- This piece carries one end of a small camera head that the user tilts by hand from level to straight down.
- Datum: the tilt axis at the aircraft's centre plane; x outward to the left.
- Camera head: side face at x 9.7. Its axle is 4 mm thick to x 14.5, then 2.5 mm to x 15.7, where it carries a rubber ring of 1 mm cord.
- A key on the axle, 2.2 mm wide and reaching 4.85 mm from the axis, runs out to x 11.5. It points up when the camera is level and swings 90° forward; both ends need a stop.
- Support: a 0.8 mm wall behind the head. Its front face is 10.5 mm behind the axis at axis height and leans forward 0.21 mm per mm upward. A slot in it, x 10.05 to 11.3, is open at the top and ends 6.3 mm below the axis.
- Ceiling: 13.9 mm above the axis.
- Finger loads only. 100,000 a year.

Three jobs meet here: bearing, brake and end stop. One PP moulding does all of them, with no screw.

A groove 1 mm wide straddles the supporting wall, and the 1.15 mm neck left beside it slides down the slot. The top edge ends 0.1 mm under the ceiling, so the cheek cannot rise again.

The axle's socket is about 4.15 mm wide at its blind end. There the ring, 4.5 mm across when free, is squeezed from 1 to about 0.83 mm of cord, and that friction holds the camera's angle. A quarter-round pocket of 5.15 mm radius gives the key its 90° and stops it at both ends.

The plate is 2.7 mm thick, so a second pocket thins part of it to about 1.1 mm, against sink marks. Behind the key's two stops the plate is still solid, 2.2 mm across at the upper one and about 3 mm at the front one, and is likely to sink there. The stepped round boss outside, 9.6 then 8 mm, houses the socket. As drawn, its wall round the socket is too thick, 2.7 then 1.9 mm: it is likely to sink and may pull the socket out of round. Before the mould is cut, the boss must be slimmed to 6.4 mm all along, which leaves 1.1 mm, and the second pocket must be carried on behind both stops, up to walls of 1.1 mm at the stops, the socket and the rim.

The model, in build123d:

```python
"""Left cheek, in the aircraft's coordinates: the nose points to -y, z is up, and the tilt axis lies at y -56.5, z 19.5."""

from functools import cache
from math import acos, atan2, cos, dist, hypot, radians, sin, tan
from build123d import *

WALL = 0.8
HEAD_WALL = 1.1
DRAFT = tan(radians(0.6))
SHELF_Z = 34.3
SHELF_Y = -64
SHELF_SLOPE = 0.055
BELLY_Z = 5
BELLY_FRONT = -43
BELLY_LEAN = 0.21
TILT_AT = (0, -56.5, 19.5)
STUB_D = 4
STOP_KEY = (2.2, 4.9)
CHEEK_X, CHEEK_R, KNOB = (10.1, 12.8), 6.3, [(9.6, 14.4), (8, 17)]
CHEEK_NECK = 1.15


def belt(wheels, z=0, on=Plane.XY):
    """A face like a belt laid anticlockwise round wheels (x, y, r); r is 0 at a sharp corner and negative in a hollow one."""
    spans, edges = [], []
    for (x0, y0, r0), (x1, y1, r1) in zip(wheels, wheels[1:] + wheels[:1]):
        a = atan2(y1 - y0, x1 - x0) - acos((r0 - r1) / hypot(x1 - x0, y1 - y0))
        spans.append((Vector(x0 + r0 * cos(a), y0 + r0 * sin(a), z), Vector(x1 + r1 * cos(a), y1 + r1 * sin(a), z)))
    for (a, b), (c, _) in zip(spans, spans[1:] + spans[:1]):
        edges.append(Edge.make_line(a, b))
        if (c - b).length > 1e-6:
            edges.append(Edge.make_tangent_arc(b, b - a, c))
    return on * Face(Wire(edges))


def crossing(a, b, c, first, second):
    """Where the edges ab and bc meet once they are moved to their left by first and second."""
    (px, py), (qx, qy) = [((s[1] - e[1]) / dist(s, e), (e[0] - s[0]) / dist(s, e)) for s, e in ((a, b), (b, c))]
    turn = px * qy - py * qx
    return b[0] + (first * qy - second * py) / turn, b[1] + (second * px - first * qx) / turn


def inset(points, by):
    by = by if isinstance(by, list) else [by] * len(points)
    return [crossing(points[k - 1], p, points[(k + 1) % len(points)], by[k - 1], by[k]) for k, p in enumerate(points)]


def plan(points, z=0, by=0, r=0, on=Plane.XY):
    """A face inside the anticlockwise points, drawn in by so much (or a list, edge by edge), with corners of radius r."""
    points, wheels = inset(points, by), []
    for k, b in enumerate(points):
        a, c = points[k - 1], points[(k + 1) % len(points)]
        bend = (r[k] if isinstance(r, list) else r) * (1 if (b[0] - a[0]) * (c[1] - b[1]) > (b[1] - a[1]) * (c[0] - b[0]) else -1)
        wheels.append((*crossing(a, b, c, bend, bend), bend))
    return belt(wheels, z, on)


def oblong(x0, x1, y0, y1):
    (x0, x1), (y0, y1) = sorted((x0, x1)), sorted((y0, y1))
    return [(x0, y0), (x1, y0), (x1, y1), (x0, y1)]


def slab(points, z0, z1, mode=Mode.ADD, r=0, on=Plane.XY):
    extrude(plan(points, z0, 0, r, on), amount=z1 - z0, dir=on.z_dir, mode=mode)


def boss(places, d, root, tip, mode=Mode.ADD, draft=DRAFT, on=Plane.XY):
    """Round bosses or cored holes of diameter d at the tip, which widen to the root."""
    way, high = on.z_dir * (1 if tip > root else -1), abs(tip - root)
    seats = [Plane(on.from_local_coords((x, y, root)), x_dir=on.x_dir, z_dir=way) for x, y in places]
    add([Solid.make_cone(d / 2 + draft * high, d / 2, high, s) if draft else Solid.make_cylinder(d / 2, high, s) for s in seats], mode=mode)


ALONG_X = Plane.YZ  # sketch y, z


def shelf_z(y):
    return SHELF_Z - SHELF_SLOPE * (y - SHELF_Y)


def belly_front(z):
    return BELLY_FRONT - BELLY_LEAN * (z - BELLY_Z)


@cache
def cheek_hollows():
    """The stub's socket, the stop key's sector and a pocket that evens the wall."""
    y, z = TILT_AT[1:]
    low, deep = z - CHEEK_R + HEAD_WALL, CHEEK_X[1] - HEAD_WALL
    with BuildPart() as hollows:
        boss([(y, z)], STUB_D + 0.15, CHEEK_X[0], KNOB[1][1] - HEAD_WALL, on=ALONG_X)
        boss([(y, z)], STUB_D, CHEEK_X[0], CHEEK_X[0] + 0.35, draft=1, on=ALONG_X)
        with BuildSketch(ALONG_X.offset(CHEEK_X[0])):
            half, reach = STOP_KEY[0] / 2 + 0.02, STOP_KEY[1] + 0.25
            with Locations((y, z)):
                Circle(reach)
            add(plan(oblong(y - 2 * reach, y + half, z - half, z + 2 * reach)), mode=Mode.INTERSECT)
        extrude(amount=deep - CHEEK_X[0])
        slab([(y - 2.4, low + 0.4), (belly_front(low) - 1.3, low), (belly_front(z + 6.5) - 1.3, z + 6.5), (y + 3.3, z + 4.6), (y + 3.3, z - 3.2), (y - 2.4, z - 3.3)], CHEEK_X[0], deep, r=0.5, on=ALONG_X)
    return hollows.part


@cache
def make_cheek_left():
    y, z = TILT_AT[1:]
    low, top = z - CHEEK_R, shelf_z(-48) - 0.1
    front, back = (lambda h: belly_front(h) - 0.08), (lambda h: belly_front(h) + WALL + 0.12)
    with BuildPart() as cheek:
        outline = [(y, z, CHEEK_R), (back(low) + HEAD_WALL, low, 0), (back(top) + HEAD_WALL, top, 0), (front(top) - HEAD_WALL, top, 0), (y + 4.2, z + CHEEK_R + 3.6, -3.4)]
        extrude(belt(outline, CHEEK_X[0], ALONG_X), amount=CHEEK_X[1] - CHEEK_X[0], dir=(1, 0, 0))
        slab([(front(0), 0), (back(0), 0), (back(40), 40), (front(40), 40)], CHEEK_X[0] + CHEEK_NECK, 20, Mode.SUBTRACT, on=ALONG_X)
        for d, x in KNOB:
            boss([(y, z)], d, CHEEK_X[1] - 0.2, x, on=ALONG_X)
        chamfer(cheek.faces().sort_by(Axis.X)[-1].edges(), 0.3)
        add(cheek_hollows(), mode=Mode.SUBTRACT)
    return cheek.part


result = make_cheek_left()
```
